A folding saw stand rolls on two wheel legs. This one also carries the foot latch. Datum: the crossing pivot, with u along a line falling 35 degrees toward the wheel and v square above it.

- 10 mm pivot pins across the leg at (0, 0) and (-120.1, 47.4).
- Axle end at (346.5, 43.0), with an 18 mm shank entering from outside and a 13.8 mm pilot beyond it.
- 20 mm tie tubes meet its inner side at the axle and at (215.1, 6.9).
- A 14 mm stop pin, centre (22, 23), rests on top.
- When the stand is folded, its top frame rests on the leg's underside near u = -18, with the saw's weight on it.
- Latch: M8 guide bolt at (70, 0), 12 mm pedal sleeve turning at (138, 0), 3.2 mm spring end entering the inner face at (168, 0).
- Worst load: 445 N straight up at the axle. No yield.
- Wet, dirty sites; 15,000 a year.

The latch points lie on one straight line from the crossing, the stop pin rests on the tube above that line, and the knee and axle lie above it at either end. One tube with two bends joins them all: 25 degrees at u = -20 and 15 degrees at u = 190, both at 75 mm radius.

Bending peaks under the stop pin: 445 N x 290 mm = 129 N m. S355 tube of 32 x 1.5 mm takes this at 123 MPa. The holes run sideways, along the bending axis, where they cost least.

The axle hole is stepped, 18.25 mm in the outer wall and 14 mm in the inner, so the shank stops on the inner wall and can be welded at both. The pivot holes are 10.5 mm, the guide hole 8.5 and the pedal hole 12.5. The spring's 3.6 mm hole goes through the inner wall only.

The crossing hole's edge reaches about 2 mm into the upper bend, so all holes are drilled after bending, in one jig.

The part in FreeCAD (millimetres):

```python
"""Far wheel leg. The origin is the crossing pivot; x runs level toward the wheel, y outward and z up."""

from math import cos, radians, sin, tan

import FreeCAD as App
import Part
from FreeCAD import Vector

X, Y, Z = Vector(1, 0, 0), Vector(0, 1, 0), Vector(0, 0, 1)


def polar(length, angle):
    """A step in the side view, rising by angle from +x."""
    return (X * cos(radians(angle)) + Z * sin(radians(angle))) * length


TUBE = 32
BEND_R = 75
R = TUBE / 2
WALL = 1.5
PIVOT_HOLE = 8.5
SHOULDER_HOLE = 10.5
HEIGHT = 590
RAIL_H = 15
TOP = Z * (HEIGHT - RAIL_H - R)
PIVOT_X = 268
LEG_ANGLE = 47
LEG_SPAN = 404
REAR, FRONT = TOP + X * PIVOT_X, TOP - X * PIVOT_X
CROSSING = REAR - polar(LEG_SPAN, LEG_ANGLE)
WHEEL_LEG_ANGLE = -35
UPPER_BEND = -20
LOWER_BEND = 190
TUBE_END = 22
U, V = polar(1, WHEEL_LEG_ANGLE), polar(1, WHEEL_LEG_ANGLE + 90)
PIN_D = 14
PIN_U = 22
PIN = CROSSING + U * PIN_U + V * (R + PIN_D / 2)
STRUT_KNEE = 266.6  # places the knee so that the folded top frame rests on the upper bend
STRUT_WAY = (PIN - FRONT).normalize()
KNEE = FRONT + STRUT_WAY * STRUT_KNEE
WHEEL_D = 200
AXLE_X = 301
AXLE = Vector(AXLE_X, 0, WHEEL_D / 2)
SLEEVE_BORE = 14
SHANK_HOLE = 18.25
AXLE_WAY = (AXLE - CROSSING - U * LOWER_BEND).normalize()
PEDAL_U = 138
GUIDE_U = 70
SPRING_U = 30
SPRING_HOLE = 3.6
PEDAL_SLEEVE_HOLE = 12.5
KNEE_WAY = (KNEE - CROSSING - U * UPPER_BEND).normalize()
WHEEL_LEG_PATH = [
    KNEE - CROSSING + KNEE_WAY * TUBE_END,
    U * UPPER_BEND,
    U * LOWER_BEND,
    AXLE - CROSSING + AXLE_WAY * TUBE_END,
]


def through(centre, d):
    """A drill through both walls."""
    return Part.makeCylinder(d / 2, 2 * TUBE, centre - Y * TUBE, Y)


def one_wall(centre, d, side):
    """A drill through the wall on one side, -1 or 1 along y."""
    return Part.makeCylinder(d / 2, TUBE, centre, Y * side)


def bent_path(corners, radius):
    """A wire along the corners, with an arc of the given radius at each bend."""
    edges = []
    last = corners[0]
    for before, corner, after in zip(corners, corners[1:], corners[2:]):
        back = (before - corner).normalize()
        ahead = (after - corner).normalize()
        half = back.getAngle(ahead) / 2
        start = corner + back * (radius / tan(half))
        end = corner + ahead * (radius / tan(half))
        middle = corner + (back + ahead).normalize() * (radius / sin(half) - radius)
        edges.append(Part.LineSegment(last, start).toShape())
        edges.append(Part.Arc(start, middle, end).toShape())
        last = end
    edges.append(Part.LineSegment(last, corners[-1]).toShape())
    return Part.Wire(edges)


corners = WHEEL_LEG_PATH
path = bent_path(corners, BEND_R)


def rod(radius):
    """A solid round bar along the path."""
    profile = Part.Wire(Part.makeCircle(radius, corners[0], corners[1] - corners[0]))
    return path.makePipeShell([profile], True, False)


result = rod(TUBE / 2).cut(rod(TUBE / 2 - WALL))
for drill in (
    through(KNEE - CROSSING, SHOULDER_HOLE),
    through(Vector(0, 0, 0), SHOULDER_HOLE),
    through(AXLE - CROSSING, SLEEVE_BORE),
    one_wall(AXLE - CROSSING, SHANK_HOLE, 1),
    through(U * GUIDE_U, PIVOT_HOLE),
    through(U * PEDAL_U, PEDAL_SLEEVE_HOLE),
    one_wall(U * (PEDAL_U + SPRING_U), SPRING_HOLE, -1),
):
    result = result.cut(drill)

Part.show(result)
```
